Please close the rear end of a slide table against dust and knocks. Coordinates: x from the centreline, z from the machine base.

The table's end is 50 mm wide, with its middle strip at z 37.6 and its skirts down to z 24.5 at x ±24.7. A fixed rail, 33 mm wide with its top at z 29.5, passes through the end and must never be touched. The body floor below lies at z 23.

Two M2 threads in the steel table are at x ±12, z 34.5. Two thread-forming 2 mm screws go into a plastic guide cap at x ±21, z 27.7. All heads are 4 mm wide and 0.9 mm high. Fully retracted, the table's end stops 2.5 mm short of the body's rear face, and nothing may stand beyond that face. There is no working load. The air may be damp. One per product, 5,000 a year.

A flat plate does the job, so it is laser-cut from 304 sheet, which stands damp air without a coating, and tumbled to take off the burr.

The space behind the table sets the thickness: 1.5 mm of sheet and 0.9 mm of screw head make 2.4 of the 2.5 mm.

The outline follows the table's end, from z 24.5 to 37.6 and out to x ±24.7, so no edge stands proud of the skirts. The upper corners have 1.2 mm radii. The opening for the rail is 34 mm wide and reaches z 30, which leaves 0.5 mm at the sides and on top; wiping the rail is left to other parts.

Four 2.4 mm holes clear the 2 mm screws and let the plate settle between the steel threads and the plastic ones.

The part in FreeCAD (millimetres):

```python
"""Rear cover, drawn lying flat: x from the centreline, y up from the machine base, z through the sheet from its outer face."""

import FreeCAD as App
import Part
from FreeCAD import Vector

SIDES = (1, -1)
CLEARANCE = {2: 2.4, 3: 3.4, 4: 4.5, 5: 5.5}
RAIL_WIDTH = 33
RAIL_TOP = 29.5
SMALL_SCREW = 2
STRIP_TOP = 37.6
SKIRT_X = 24.7
SKIRT_BOTTOM = 24.5
TAIL_THICKNESS, TAIL_CORNER, TAIL_GAP = 1.5, 1.2, 0.5  # rear cover
TAIL_UPPER, TAIL_LOWER = ([(s * x, z) for s in SIDES] for x, z in ((12, 34.5), (21, 27.7)))  # its screws, into the table and the plastic guide cap


def both_sides(half):
    """A closed outline from the corners of its right half."""
    return half + [(-x, *rest) for x, *rest in reversed(half)]


def plate(corners, thickness):
    """A plate through corners (u, v), or (u, v, radius) where they are rounded."""
    points = [Vector(corner[0], corner[1], 0) for corner in corners]
    solid = Part.Face(Part.makePolygon(points + points[:1])).extrude(Vector(0, 0, thickness))
    for u, v, radius in (corner for corner in corners if len(corner) == 3):
        middle = Vector(u, v, thickness / 2)
        edges = [e for e in solid.Edges if e.CenterOfMass.distanceToPoint(middle) < 1e-3]
        solid = solid.makeFillet(radius, edges)
    return solid


def tail_outline():
    inner = RAIL_WIDTH / 2 + TAIL_GAP
    return both_sides([(inner, RAIL_TOP + TAIL_GAP, TAIL_GAP), (inner, SKIRT_BOTTOM), (SKIRT_X, SKIRT_BOTTOM), (SKIRT_X, STRIP_TOP, TAIL_CORNER)])


cover = plate(tail_outline(), TAIL_THICKNESS)
for x, y in TAIL_UPPER + TAIL_LOWER:
    cover = cover.cut(Part.makeCylinder(CLEARANCE[SMALL_SCREW] / 2, TAIL_THICKNESS + 2, Vector(x, y, -1)))

result = cover
Part.show(result)
```
